This block joins a lamp head to its guide and rests loose on the drive; 300 a year. Datum: the vertical lead screw's axis at the head plate's underside. "Left" is towards the guide rail, "back" towards the upright.

- Head plate on top: M5 screws 50 left and 27 right, 4 mm dowels 24 left and 16 right.
- Guide slider, 12.5 back: 32 wide, centred 50 left and 20 down, M3 threads 25 x 25. Two dowels, 30 apart in height, line up its right edge.
- Drive saddle, 40 down: the block sits on it. A 16 mm nut head pokes up through it, floating 0.5 each way, and the 10 mm screw continues upwards. Two M4 shoulder screws hang down 14 to each side.
- Switch cam on the right end, 33 out: M3 at 7.5 to the front, 12 and 28 down.
- Micro switch on the front: two M2, 9.5 apart, centred 13.5 left and 26.5 down.
- Drag chain's bracket on the front: 2 mm sheet, clamped under the heads of the slider's four screws.

Leaning on the head brings 36 N m of tilt into the slider.

Head, guide and drive meet here on three different sides, and the lamp stands only as true as these faces. A solid block of 6061-T6 bar is milled square to 25 x 106 x 40 mm, then drilled, tapped and reamed on the mill.

The 40 mm height fills the space between saddle and head plate. A 17 mm bore lets the nut's head float by 0.5 mm and leaves 4 mm of wall in front and behind.

Four 3.4 mm holes run right through to the slider, so its screws go in from the open front and hold the chain's bracket too. Tilting about the block's lower edge, 36 N m puts about 530 N on each upper M3 screw, which a stainless one carries.

Dowel holes are 12 mm deep, so 16 mm dowels stand out by 4 mm. Two locate the head plate, and two form a fence for the slider's edge. Blind threads take the shoulder screws below, the cam on the end and the switch on the front.

CAD program (FreeCAD, mm):

```python
"""Carriage. Joins slider and head plate, each against two dowels, and rests on the nut's saddle.
The lead screw's axis is x = 0, y = 20 and the underside is z = 0, so the brief's datum lies at (0, 20, 40); left is -Y and back is +X."""

import FreeCAD as App
import Part
from FreeCAD import Vector

RAIL_Y = -30
SLIDER_W = 32
SLIDER_PITCH = 25
CARRIAGE, HEAD_SCREWS_Y, HEAD_DOWELS_Y = (25, 106, 40), (-30, 47), (-4, 36)
SCREW_Y = 20
NUT_BODY = 16
NUT_FLOAT = 0.5
GUIDE_Y = 14
DOWEL = 4
DOWEL_L = 16
DOWEL_PILOT = 3.8
DOWEL_OUT = 4
SLIDER_DOWELS = 30
SWITCH_HOLES = 9.5
SWITCH_PRESSED = 13.5
CAM_SCREWS = (20, 16)
SEAT_SWITCH_Y = 6.5
PITCH = {2: 0.4, 3: 0.5, 4: 0.7, 5: 0.8, 6: 1, 10: 1.5, 12: 1.75}
CLEAR = {2: 2.4, 3: 3.4, 4: 4.5, 5: 5.5, 6: 6.6, 10: 11, 12: 13.5}
SMALL_TAP = 8  # depth of a blind M3


def grid(across_x, across_y, at=(0, 0)):
    return [(at[0] + i * across_x / 2, at[1] + j * across_y / 2) for i in (-1, 1) for j in (-1, 1)]


GUIDE_SCREWS = [(0, SCREW_Y + j * GUIDE_Y) for j in (-1, 1)]
SLIDER_PINS = [(RAIL_Y + (SLIDER_W + DOWEL) / 2, CARRIAGE[2] / 2 + k * SLIDER_DOWELS / 2) for k in (-1, 1)]
CAM_HOLES = [(-CAM_SCREWS[0], k * CAM_SCREWS[1] / 2) for k in (-1, 1)]
SEAT_SWITCH_HOLES = [(SEAT_SWITCH_Y + j * SWITCH_HOLES / 2, SWITCH_PRESSED) for j in (-1, 1)]


def tapped(size, depth, mouth, inward):
    """Blind tapped hole from mouth along inward, drilled three pitches deeper."""
    return [
        Part.makeCylinder(size / 2, depth, mouth, inward),
        Part.makeCylinder((size - PITCH[size]) / 2, depth + 3 * PITCH[size], mouth, inward),
    ]


def reamed(depth, mouth, inward):
    """Blind dowel hole from mouth along inward, drilled 2 deeper."""
    return [
        Part.makeCylinder(DOWEL / 2, depth, mouth, inward),
        Part.makeCylinder(DOWEL_PILOT / 2, depth + 2, mouth, inward),
    ]


BRACKET_TAP = 12
NUT_BORE, GUIDE_TAP, SWITCH_TAP = NUT_BODY + 2 * NUT_FLOAT, 10, 5

x, y, high = CARRIAGE[0] / 2, CARRIAGE[1] / 2, CARRIAGE[2]
body = Part.makeBox(*CARRIAGE, Vector(-x, -y, 0))

holes = [
    Part.makeCylinder(NUT_BORE / 2, high, Vector(0, SCREW_Y, 0)),
    Part.makeCone(NUT_BORE / 2 + 0.5, NUT_BORE / 2, 0.5, Vector(0, SCREW_Y, 0)),
]
for u, v in GUIDE_SCREWS:
    holes += tapped(4, GUIDE_TAP, Vector(u, v, 0), Vector(0, 0, 1))
for v in HEAD_SCREWS_Y:
    holes += tapped(5, BRACKET_TAP, Vector(0, v, high), Vector(0, 0, -1))
for v in HEAD_DOWELS_Y:
    holes += reamed(DOWEL_L - DOWEL_OUT, Vector(0, v, high), Vector(0, 0, -1))
for v, z in SLIDER_PINS:
    holes += reamed(DOWEL_L - DOWEL_OUT, Vector(x, v, z), Vector(-1, 0, 0))
for v, z in grid(SLIDER_PITCH, SLIDER_PITCH, (RAIL_Y, high / 2)):
    holes.append(Part.makeCylinder(CLEAR[3] / 2, CARRIAGE[0], Vector(-x, v, z), Vector(1, 0, 0)))
for u, z in CAM_HOLES:
    holes += tapped(3, SMALL_TAP, Vector(x + u, y, high / 2 + z), Vector(0, -1, 0))
for v, z in SEAT_SWITCH_HOLES:
    holes += tapped(2, SWITCH_TAP, Vector(-x, v, z), Vector(1, 0, 0))

result = body.cut(holes).removeSplitter()
Part.show(result)
```
